Please design one tray that serves at both ends of a robot's base and carries its electronics, up to 2 kg. It is lowered in complete and wired from above.

Datum: the tray's bay centre, y pointing to the robot's nearer end. It stands on four posts, 14 mm hexagons with M4 threads, at x ±70, y -85 and 75. Units to be held, 6 mm above the posts' tops:

- a case with M4 holes at x -136 and -60, y ±63
- slim units with M4 holes at x -18, y ±8 and ±60
- a circuit board with M3 holes at x 21 and 141, y ±50

At one end only the holes at y ±60 of the slim row are used. The frames leave 302 mm between them for lowering. Lengthways there is room from y -95 to 90. Below the tray keep 25 mm free above the floor, which is 50 mm down. Some things stand higher there. At the tail the drive's rockers, at x ±118 to ±148 and up to y 28, reach 48 mm above the floor as they swing, and their pivot forks and caster pads, from x ±85 outward and from y -78 to 28, reach 37 mm. At the nose a beam from y -51 to 41 reaches 35 mm with its screws. At both ends the battery box's lip, from x -55 to 55 and up to y -91, reaches 36 mm. Dry, indoors, with vibration from driving. 1000 a year.

One hole pattern for both ends means one drawing and one spare part; the unused holes do no harm.

The tray is 2 mm 5052-H32 sheet, laser-cut with a single bend. It is 296 mm wide, which leaves 3 mm to the frame on each side as it is lowered. Between the posts the sheet spans 140 mm across and 160 mm lengthways, and it overhangs them by 78 mm at the sides. The sides stay flat, with nothing standing out below, because the rockers at the tail pass 2 mm under them. A 22 mm lip, bent down along the outer edge, stiffens that edge and still ends 28 mm above the floor.

Units stand on self-clinching standoffs 6 mm long, sheet included, which hold them 4 mm clear of the tray. They are pressed into holes of 7.1 mm for M4 and 4.2 mm for M3. They can't turn, so every screw is driven from above with nothing held below. Their seats and the post holes are drilled in a jig after cutting, because a clinched standoff needs an accurate hole.

CAD program (FreeCAD, mm):

```python
"""Carrier. One tray serves nose and tail. It is lowered onto four posts with its units, and wired there before the top plate goes on."""

import math

import FreeCAD as App
import Part
from FreeCAD import Vector

CLEAR = {2: 2.4, 3: 3.4, 4: 4.5, 5: 5.5, 6: 6.6, 8: 9}  # clearance holes by thread
CARRIER_W = 296
CARRIER_T = 2
CARRIER_LIP = 22
CARRIER_ENDS = (-92, 84)
CARRIER_POST_X = 70
POST_Y = (-85, 75)
STANDOFF_D = {3: 4.2, 4: 7.1}
UNIT_X = -98
UNIT_HOLES = (76, 126)
GEAR_X, GEAR_Y, GEAR_HOLES = -18, 34, 52  # contactor and fuses in the tail, the router in the nose
BOARD_X = 81
BOARD_HOLES = (120, 100)


def corners(x, y):
    """The four points at plus and minus x and y."""
    return [(sx * x, sy * y) for sy in (-1, 1) for sx in (1, -1)]


def pattern(pitches):
    return corners(pitches[0] / 2, pitches[1] / 2)


def bent(start, end, lip, thickness, radius):
    """The section of sheet that runs along y and bends down into a lip, with this inside radius at the bend."""
    x = -CARRIER_W / 2
    y, z = end - radius, -radius  # centre of the bend

    def on_bend(r, angle):
        a = math.radians(angle)
        return Vector(x, y + r * math.cos(a), z + r * math.sin(a))

    far = radius + thickness
    inside = Part.Arc(on_bend(radius, 90), on_bend(radius, 45), on_bend(radius, 0)).toShape()
    outside = Part.Arc(on_bend(far, 0), on_bend(far, 45), on_bend(far, 90)).toShape()
    lip_end = Part.makePolygon([
        on_bend(radius, 0),
        Vector(x, end, -lip),
        Vector(x, end + thickness, -lip),
        on_bend(far, 0),
    ])
    flat_end = Part.makePolygon([
        on_bend(far, 90),
        Vector(x, start, thickness),
        Vector(x, start, 0),
        on_bend(radius, 90),
    ])
    return Part.Face(Part.Wire([inside, *lip_end.Edges, outside, *flat_end.Edges]))


CARRIER_M4 = [*((UNIT_X + x, y) for x, y in pattern(UNIT_HOLES)), *((GEAR_X, s * (GEAR_Y + t * GEAR_HOLES / 2)) for t in (1, -1) for s in (1, -1))]
CARRIER_M3 = [(BOARD_X + x, y) for x, y in pattern(BOARD_HOLES)]
CARRIER_SCREWS = [(s * CARRIER_POST_X, y) for y in POST_Y for s in (1, -1)]

inner, outer = CARRIER_ENDS
carrier = bent(inner, outer, CARRIER_LIP, CARRIER_T, CARRIER_T).extrude(Vector(CARRIER_W, 0, 0))
holes = []
for d, points in {STANDOFF_D[4]: CARRIER_M4, STANDOFF_D[3]: CARRIER_M3, CLEAR[4]: CARRIER_SCREWS}.items():
    for x, y in points:
        holes.append(Part.makeCylinder(d / 2, CARRIER_T, Vector(x, y, 0)))
carrier = carrier.cut(holes)

result = carrier
Part.show(result)
```
